This gear is the output shaft of a servo and carries 1.37 N m at stall, with 68 N sideways from the horn; 60,000 a year. Measured in mm from its lower end, it runs in a 5x9x3 ball bearing at 0 to 3 and a 6x10x3 one at 14.7 to 17.7, is driven at 3:1 by an 11-tooth pinion (module 0.5, 25 degrees, shift +0.3, at 11.2 centres, from 6.7 to 12.2), and takes a 25-tooth, 5.9 mm horn with an M3 screw from 19.4 to 22.8. A potentiometer's split blade, 3 mm round and 2.2 across its flats, enters 2.6 from below and must turn without lost motion, a 2x10 stop pin sits at radius 5.9 from 4.3 to 14.3, at mid travel opposite the pinion and in line with the blade's flats, and swings 95 degrees each way, the housing leaves 18.0 of diameter, and on the pinion's axis a 15.8 wheel turns at 3.3 to 4.3 and a 15.4 wheel at 12.2 to 13.8.

Torque enters at the teeth and leaves at the spline, so both belong to one piece. Free-cutting brass C360 lets me turn, hob, mill, broach and tap it from bar without hardening. The price is flanks that bed in under repeated stalls.

The wheel has 33 teeth for 3:1 and is 17.5 mm across its tips, which leaves 0.2 mm to the housing. Its 4.8 mm face is shorter than the 5.5 mm pinion, and each tooth sees 1,370 / 8.4 = 163 N.

Shoulders of 6.0 and 6.6 mm meet the inner rings and take the thrust, with 0.15 mm of float. The 6.6 mm one clears the 15.4 mm wheel by 11.2 - 7.7 - 3.3 = 0.2 mm. The spline is smaller than the 6 mm journal, so the upper bearing slides over it.

The pocket is 2.14 mm across its flats, so the 2.2 mm split blade springs against them. The stop pin's hole is 1.98 mm and goes right through the wheel, so the pin can stand out on both sides.

The model, in CadQuery:

```python
"""Output gear."""

from math import acos, cos, degrees, pi, radians, sin, tan
import cadquery as cq

DECK_Z = 23.4
LEAD_IN, DRILL_POINT = 0.3, 0.3
SEAT_PLAY = 0.1
PRESS = 0.04


class Teeth:
    def __init__(self, module, count, shift, backlash, angle=20, trim=0):
        self.module = module
        self.count = count
        self.shift = shift
        self.backlash = backlash
        self.angle = angle
        self.trim = trim  # turned off the tips, on the diameter, so that they keep a land

    @property
    def tip_d(self):
        return self.module * (self.count + 2 + 2 * self.shift) - self.trim

    @property
    def root_d(self):
        return self.module * (self.count - 2.5 + 2 * self.shift)

    @property
    def base_d(self):
        return self.module * self.count * cos(radians(self.angle))

    def half_tooth(self, d):
        """Half the angle that a tooth covers at diameter d."""
        pressure = radians(self.angle)
        thickness = self.module * (pi / 2 + 2 * self.shift * tan(pressure)) - self.backlash
        roll = acos(min(self.base_d / d, 1))
        return degrees(thickness / (self.module * self.count) + tan(pressure) - pressure - tan(roll) + roll)


WHEEL_4 = Teeth(0.5, 33, 0.115, 0, 25, 0.1)
FACE_3 = 1.6
FACE_4 = 4.8
EDGE = 0.1
END_PLAY, GEAR_GAP = 0.2, 0.55  # toothed faces that overlap stay 0.35 apart with all end play taken up
BUSH_Z = (22.4, 34.4)
WHEEL_3_Z = BUSH_Z[1] - END_PLAY - FACE_3
WHEEL_4_Z = WHEEL_3_Z - GEAR_GAP - FACE_4
SPLINE_TEETH, SPLINE_D, SPLINE_ROOT, SPLINE_L, VEE = 25, 5.9, 5.25, 3.4, 0.35
SHAFT_TOP_Z, TIP_D, TIP_L = 43.2, 5.1, 0.7
HORN_THREAD, TAP_DRILL = 3, 2.5
THREAD_DEPTH, DRILL_DEPTH = 5, 6.5
NECK_D, UPPER_SHOULDER, LOWER_SHOULDER = 5.0, 6.6, 6.0
UPPER_BEARING, LOWER_BEARING = (6, 10, 3), (5, 9, 3)  # MR106ZZ and MR95ZZ
UPPER_BEARING_Z = 35.1
SHAFT_FLOAT = 0.15
LOWER_BEARING_Z = DECK_Z - LOWER_BEARING[2]
KEY_MOUTH, KEY_DEPTH, KEY_PILOT, KEY_PILOT_DEPTH, KEY_SPRING = 3.4, 3.1, 2.1, 4.0, 0.06
STOP_R = 5.9
STOP_PIN = (2, 10)
POT_BLADE = (3, 2.2)


def polar(r, angle):
    return r * cos(radians(angle)), r * sin(radians(angle))


def level(z):
    return cq.Workplane("XY", origin=(0, 0, z))


def turned(*corners):
    """A solid turned about z from the (diameter, z) corners of its half section."""
    outline = [(d / 2, z) for d, z in corners]
    return cq.Workplane("XZ").polyline(outline).close().revolve(360, (0, 0, 0), (0, 1, 0))


def drilled(d, z, depth):
    """A drilled hole with its point; a negative depth goes down."""
    point = DRILL_POINT * d * (1 if depth > 0 else -1)
    return turned((0, z), (d, z), (d, z + depth), (0, z + depth + point))


def toothed(teeth, z):
    """An involute outline at height z, with a tooth on +x."""
    root_d, tip_d = teeth.root_d, teeth.tip_d
    middle_d = root_d + 0.4 * (tip_d - root_d)
    pitch = 360 / teeth.count
    foot, middle, tip = (teeth.half_tooth(d) for d in (root_d, middle_d, tip_d))
    outline = level(z).moveTo(*polar(root_d / 2, -foot))
    for k in range(teeth.count):
        at = k * pitch
        outline = (
            outline
            .threePointArc(polar(middle_d / 2, at - middle), polar(tip_d / 2, at - tip))
            .threePointArc(polar(tip_d / 2, at), polar(tip_d / 2, at + tip))
            .threePointArc(polar(middle_d / 2, at + middle), polar(root_d / 2, at + foot))
            .threePointArc(polar(root_d / 2, at + pitch / 2), polar(root_d / 2, at + pitch - foot))
        )
    return outline.close()


def key_pocket():
    """A round with two flats. The potentiometer's split blade springs against the flats and is free of the round and the floor,
    so it turns without lost motion, and slides at about 1 N: all thrust goes to the ball bearings."""
    d, flats = POT_BLADE[0] + SEAT_PLAY, POT_BLADE[1] - KEY_SPRING
    return level(0).circle(d / 2).extrude(KEY_DEPTH).intersect(cq.Workplane("XY").box(2 * d, flats, 4 * KEY_DEPTH))


def output_levels():
    """Heights on the output gear, from the foot of its lower journal."""
    heights = dict(lower=DECK_Z, wheel=WHEEL_4_Z, upper=UPPER_BEARING_Z - SHAFT_FLOAT,
                   neck=UPPER_BEARING_Z + UPPER_BEARING[2] - EDGE, spline=SHAFT_TOP_Z - SPLINE_L, top=SHAFT_TOP_Z)
    return {name: round(z - LOWER_BEARING_Z, 2) for name, z in heights.items()}


z, low, high = output_levels(), LOWER_BEARING[0], UPPER_BEARING[0]

# spline of square vee grooves, with a chamfered tip
groove = cq.Workplane("XY").polyline([(0, 0), (VEE, -VEE), (VEE, VEE)]).close().extrude(SPLINE_L).val()
grooves = level(z["spline"]).polarArray(SPLINE_ROOT / 2, 0, 360, SPLINE_TEETH).eachpoint(lambda loc: groove.moved(loc))
spline = (
    level(z["spline"]).circle(SPLINE_D / 2).extrude(SPLINE_L)
    .cut(grooves)
    .cut(turned((TIP_D, z["top"]), (2 * SPLINE_D - TIP_D, z["top"] - 2 * TIP_L), (2 * SPLINE_D, z["top"])))
)

# journals, shoulders and wheel
shaft = turned((0, 0), (low - 2 * LEAD_IN, 0), (low, LEAD_IN), (low, z["lower"]), (LOWER_SHOULDER, z["lower"]),
               (LOWER_SHOULDER, z["wheel"]), (UPPER_SHOULDER, z["wheel"]), (UPPER_SHOULDER, z["upper"]), (high, z["upper"]),
               (high, z["neck"] - LEAD_IN), (high - 2 * LEAD_IN, z["neck"]), (NECK_D, z["neck"]), (NECK_D, z["spline"]), (0, z["spline"]))
part = shaft.union(spline).union(toothed(WHEEL_4, z["wheel"]).extrude(FACE_4))

# M3 for the horn screw
part = (
    part
    .cut(level(z["top"]).circle(HORN_THREAD / 2).extrude(-THREAD_DEPTH))
    .cut(drilled(TAP_DRILL, z["top"], -DRILL_DEPTH))
)

# pocket for the potentiometer's blade, and the stop pin's hole
part = (
    part
    .cut(key_pocket())
    .cut(drilled(KEY_PILOT, 0, KEY_PILOT_DEPTH))
    .cut(turned((0, 0), (KEY_MOUTH, 0), (0, KEY_MOUTH / 2)))
    .cut(level(z["wheel"]).center(-STOP_R, 0).circle((STOP_PIN[0] - PRESS / 2) / 2).extrude(FACE_4))
)

result = part
```
